Between two forming passes of a pipe mill, a pair of idle rolls on upright pins presses painted 0.5 mm strip inward from both sides into a half circle of 44.75 mm outside radius. Measured from the support's top and the pin's axis, the strip's widest level is 49.25 mm up and 20 mm out, and its bent edge ends up to 3.3 mm above that level; the pin is 12 mm thick with 60 mm between support and head, and takes two bushes of 18 mm outside diameter, whose 24 × 3 mm flanges lie at its ends. The side force is estimated at 200 N, the paint must stay unmarked, the mill runs 2,000 hours a year indoors, and 40 rolls are needed yearly.

The roll must guide a curved, painted wall without scratching it. Its groove has a radius of 44.8 mm and a throat 19.95 mm from the pin, so the strip has 0.05 mm of play in both.

The groove covers only the strip's side. It ends about 4.5 mm above the widest level, just past the bent edge, and 22.4 mm below it. There the roll's radius has grown to 25.9 mm, and its surface runs 1.3 times as fast as at the throat. A deeper groove would rub the paint more. The lower edge is rounded to 2 mm, and below it the roll is a plain 52 mm cylinder, from which the strip curves away.

The height is 60 mm less two 3 mm flanges and 0.2 mm of play, 53.8 mm. The top 3 mm are reduced to 32 mm diameter. I turn the roll from 100Cr6 and harden it against wear by the strip. Hardening leaves scale and can shift the bore by some hundredths of a millimetre. So the groove and its rounded edges are then polished to Ra 0.4, to spare the paint, and the bore, turned with stock, is ground to 17.98 mm, a press fit for the bushes.

The model, in OpenSCAD:

```openscad
// Side roll 8, which follows forming pass 8. Its origin is on the pin's axis,
// at the roll's lower face, 3 mm above the support's top.

$fn = 96;

PIPE_D = 45;
PIPE_Z = 260;
PIPE_R = PIPE_D / 2;
PASS_LINE = PIPE_Z - PIPE_R;
STRIP_T = 0.5;
ROLL_PLAY = 0.05;
N7 = 0.02;
function wrap(n) = 40 * (n - 4);  // degrees of arc that the strip spans
RIM_R = 2;
function side_wrap(n) = wrap(n) + 20;
PEDESTAL_H = 215;
SLIDER_T = 18;
SIDE_THROAT = 20;
SIDE_PIN_L = 60;
SIDE_BUSH = [12, 18, 20, 24, 3];
SIDE_PIN_Z = PEDESTAL_H + SLIDER_T;
SIDE_ROLL_Z = SIDE_PIN_Z + SIDE_BUSH[4];
SIDE_ROLL_H = SIDE_PIN_L - 2 * SIDE_BUSH[4] - 0.2;
eps = 0.01;

// Chamfers the mouth of a bore.
module lead_in(d, size) {
    translate([0, 0, -eps])
        cylinder(h = 2 * size + eps, r1 = d / 2 + size + eps, r2 = d / 2 - size);
}

// A bore on the axis with a lead-in at both mouths.
module through_bore(d, length, lead = 0.5) {
    translate([0, 0, -eps])
        cylinder(h = length + 2 * eps, d = d);
    lead_in(d, lead);
    translate([0, 0, length])
        mirror([0, 0, 1])
            lead_in(d, lead);
}

// Points on an arc from angle a to angle b.
function arc(centre, r, a, b, steps = 24) =
    [for (i = [0:steps]) let (t = a + (b - a) * i / steps)
        centre + r * [cos(t), sin(t)]];

// Outside radius of the strip where it spans so many degrees.
function wrap_radius(wrap) = (PIPE_R - STRIP_T / 2) * 360 / wrap + STRIP_T / 2;

n = 8;

radius = wrap_radius(side_wrap(n));
middle = PASS_LINE + radius - SIDE_ROLL_Z;
band = radius / 2;
low = middle - band;
high = min(middle + band, SIDE_ROLL_H - 3);

function face(z) = SIDE_THROAT + radius - sqrt(pow(radius + ROLL_PLAY, 2) - pow(z - middle, 2));

// The throat's arc and the roundings that run into it, as (radius, z)
throat_r = radius + ROLL_PLAY;
throat = [SIDE_THROAT + radius, middle];
top_r = 1;

rim_x = face(low) - RIM_R;
rim = [rim_x, middle - sqrt(pow(throat_r + RIM_R, 2) - pow(throat[0] - rim_x, 2))];
rim_angle = atan2(throat[1] - rim[1], throat[0] - rim[0]);

top_z = high - top_r;
top = [throat[0] - sqrt(pow(throat_r + top_r, 2) - pow(top_z - middle, 2)), top_z];
top_angle = atan2(throat[1] - top[1], throat[0] - top[0]);

difference() {
    rotate_extrude()
        polygon(concat(
            [[0, 0]],
            arc([face(low) - 1, 1], 1, -90, 0),
            arc(rim, RIM_R, 0, rim_angle),
            // both ends of the throat are the ends of its roundings
            [for (i = [1:23]) let (t = 180 + rim_angle + (top_angle - rim_angle) * i / 24)
                throat + throat_r * [cos(t), sin(t)]],
            arc(top, top_r, top_angle, 90),
            arc([16 + 0.8, high + 0.8], 0.8, 270, 180),
            arc([16 - 0.5, SIDE_ROLL_H - 0.5], 0.5, 0, 90),
            [[0, SIDE_ROLL_H]]
        ));
    through_bore(SIDE_BUSH[1] - N7, SIDE_ROLL_H);
}
```
